Design the plate on which a pump's air slide valve runs; one per pump, 8,000 a year. Datum: centre of the plate, x across, y along the slide's travel.

It lies in a pocket that measures 23.4 × 33.4 mm at the floor, with corners of about 2.7 mm. The floor has three ports, 6 mm wide in x: one 3.4 mm long at y = 0, and one on each side of it from 5.3 to 12.2 mm. A rubber seal round them stands 0.35 mm proud. At each side a supply pocket runs from x = 6.75 to 11.4, 9 mm long, and must receive air through the plate.

On top, a plastic block 12 × 24.5 mm slides ±3.5 mm in y, pressed down by air at up to 7 bar. Its hollow, 7 × 10.5 mm, links the middle port with one outer port. Posts press the plate down near its corners, at x = ±8.7 to 11.6 and y = ±8.5 to 13.5.

The air is damp. Block and posts will be set to your thickness, up to 2.5 mm.

The sliding face has to stay flat and free of rust, so the plate is 304 stainless steel, stamped from 2 mm strip, deburred and ground on both faces to 1.9 mm.

At 23 × 33 mm it drops into the pocket with 0.2 mm all round. The block's ends reach y = ±15.75 and the plate ends at ±16.5, so the block never overhangs an edge.

Three ports of 6 × 3.5 mm, at y = 0 and ±7, open into those in the floor. The webs between them are 3.5 mm, and the block's 10.5 mm hollow just spans two ports and one web.

Two supply holes, 2.4 × 4 mm, stand at x = ±7.25. That puts them just outside the 12 mm block, so it never covers them, and over the pockets below. All holes and webs are wider than the plate is thick, which suits a punch, and the holes' corners are rounded 1 mm.

CAD program (FreeCAD, mm):

```python
"""Valve plate."""

import FreeCAD as App
import Part
from FreeCAD import Vector

CHEST_W = 24
CHEST_H = 34
PLATE_T = 1.9
PORT_PITCH = 7
PORT_W = 6
PORT_H = 3.5
FEED_X = 7.25
SIDES = (1, -1)
PLATE_W, PLATE_L, PLATE_R = CHEST_W - 1, CHEST_H - 1, 3
PLATE_HOLES = [*((0, k * PORT_PITCH, PORT_W, PORT_H) for k in (-1, 0, 1)), *((s * FEED_X, 0, 2.4, 4) for s in SIDES)]


def rounded_block(x, y, w, h, r):
    block = Part.makeBox(w, h, PLATE_T, Vector(x - w / 2, y - h / 2, 0))
    return block.makeFillet(r, [e for e in block.Edges if e.BoundBox.ZLength > PLATE_T / 2])


plate = rounded_block(0, 0, PLATE_W, PLATE_L, PLATE_R)
for x, y, w, h in PLATE_HOLES:
    hole = rounded_block(x, y, w, h, 1)
    plate = plate.cut(hole)

result = plate
Part.show(result)
```
